Design the cross member that carries an electronics shelf between the two steel hull walls of a patrol robot, 684 mm apart inside. Two threaded steel plugs, 16 mm in diameter and 40 mm long, stand upright in it at 280 mm either side of the middle, flush with its top, and take the shelf's rubber mounts. Every second member also holds two 12 mm steel lugs on its front face, 232 mm either side of the middle, where the gearboxes' torque arms push fore and aft with up to 3.6 kN each on a line 20 mm above its top; 40 are needed a year.

The shelf is light, so the torque arms decide the section. With both pushing the same way, 110 mm from the walls, the bending moment is 3,600 × 110 = 396 N m. The force line is also 40 mm above the member's middle and twists each end with 144 N m, which calls for a closed section.

A 40 × 40 × 3 mm square tube in S235 has a section modulus of about 4,860 mm³, giving 81 MPa in bending and about 18 MPa in shear from the twist. It is sawn to 684 mm and welded to both walls.

The plugs pass through 16.3 mm holes in the top and bottom faces. Those holes lie on the neutral axis for the fore-and-aft load, so they cost little strength. Being as deep as the plugs are long, the tube lets each be welded in flush.

The part in FreeCAD (millimetres):

```python
"""Bearer."""

import FreeCAD as App
import Part
from FreeCAD import Vector

HULL_T = 3
TUBE, TUBE_WALL, TUBE_R = 40, 3, 4
BOSS_HOLE = 16.3
SIDES = (-1, 1)
HULL_Y = 345
INNER_Y = HULL_Y - HULL_T
SHELF_MOUNTS = (460, 560)


def pad(width, height, depth, r):
    """Bar along y with rounded long edges, centred on the origin."""
    box = Part.makeBox(width, depth, height, Vector(-width / 2, -depth / 2, -height / 2))
    long_edges = [e for e in box.Edges if abs(e.CenterOfMass.y) < 0.001]
    return box.makeFillet(r, long_edges)


def tube(length, width=TUBE, height=TUBE, wall=TUBE_WALL, r=TUBE_R):
    """Rectangular tube along y, centred on the origin."""
    outer = pad(width, height, length, r)
    inner = pad(width - 2 * wall, height - 2 * wall, length, r - wall)
    return outer.cut(inner)


bearer = tube(2 * INNER_Y)
for s in SIDES:
    hole = Part.makeCylinder(BOSS_HOLE / 2, TUBE, Vector(0, s * SHELF_MOUNTS[1] / 2, -TUBE / 2))
    bearer = bearer.cut(hole)

result = bearer
Part.show(result)
```
